Two door leaves close a robot's goods cabin. At the lintel, under the cabin's 3 mm plastic ceiling, one part backs the shut leaves and holds their two locks. Datum: the doorway's middle, the backs of the shut leaves, and the ceiling's underside, which falls 1° toward the rear.

- Locks: solenoid bolts with an M10 nose that reaches 12 mm below the ceiling, at x = ±25 mm, 10.3 mm behind the leaves.
- Lugs on the leaves pass about 14 mm below the ceiling.
- Ceiling holes for M4 screws from above: x = ±60 mm, in line with the locks. The screws reach 6 mm below the ceiling.
- Leaves opened to 90° stand with their backs at x = ±131 mm, and must not turn beyond about 92°.
- Push on a shut leaf: 75 N reaches this part.
- Hands and goods brush past it.
- Yearly need: 1,000.

A 3 mm plastic ceiling can't hold an M10 thread, so the thread has to be in this part. A plain flat bar of aluminium 6061-T6, 20 × 12 mm, does that and gives the leaves a straight edge to rest on.

The 12 mm thickness supports the lock's nose over its whole length and leaves about 2 mm over the lugs. At 20 mm deep and centred on the locks, the bar's front lies 0.3 mm behind the leaves at the ceiling. The ceiling's slope tips the bar's lower edge 0.2 mm forward, which leaves 0.1 mm there: as drawn the leaves still shut clear of it, and a push closes the gap.

I saw it 260 mm long. Its ends are then 1 mm from the backs of the open leaves, which touch them at about 92 degrees.

The two M4 holes are blind, with 7 mm of thread for screws that reach in 6, so the face toward the goods stays closed there. Tumbling takes off the sharp edges.

The model, in FreeCAD:

```python
"""Lock bar, tapped for the two locks. Drawn upside down: z = 0 lies against the ceiling, and z points down into the cabin. y = 0 is the line of the locks."""

import math
import FreeCAD as App
import Part
from FreeCAD import Vector

DOOR_STOP_L, DOOR_STOP_W, DOOR_STOP_H, DOOR_STOP_SCREWS, DOOR_STOP_THREAD = 260, 20, 12, 120, 7
LOCK_X = 25
LOCK_THREAD = 10
PITCH = {2: 0.4, 3: 0.5, 4: 0.7, 5: 0.8, 6: 1, 10: 1.5}


def tan(degrees):
    return math.tan(math.radians(degrees))


def both(x, y):
    return [(-x, y), (x, y)]


def make_door_stop():
    """The bar with its two M4 holes: its front takes a push on the shut leaves, and its ends stop the heels of the open ones."""
    bar = Part.makeBox(DOOR_STOP_L, DOOR_STOP_W, DOOR_STOP_H, Vector(-DOOR_STOP_L / 2, -DOOR_STOP_W / 2, 0))
    hole = tapped(4, DOOR_STOP_THREAD).rotated(Vector(0, 0, 0), Vector(1, 0, 0), 180)
    return bar.cut([hole.translated(Vector(x, y, 0)) for x, y in both(DOOR_STOP_SCREWS / 2, 0)])


def tap_drill_depth(d, depth):
    return depth + 3 * PITCH[d]


def tapped(d, depth):
    """A blind tapped hole, down from z = 0: the thread at its major diameter, then the tap drill and its point."""
    core, deep = (d - PITCH[d]) / 2, tap_drill_depth(d, depth)
    down = Vector(0, 0, -1)
    thread = Part.makeCylinder(d / 2, depth, Vector(0, 0, 0), down)
    drill = Part.makeCylinder(core, deep, Vector(0, 0, 0), down)
    point = Part.makeCone(core, 0, core * tan(31), Vector(0, 0, -deep), down)
    return thread.multiFuse([drill, point]).removeSplitter()


bar = make_door_stop()
bar = bar.cut([Part.makeCylinder(LOCK_THREAD / 2, DOOR_STOP_H, Vector(x, y, 0)) for x, y in both(LOCK_X, 0)])

result = bar.removeSplitter()
Part.show(result)
```
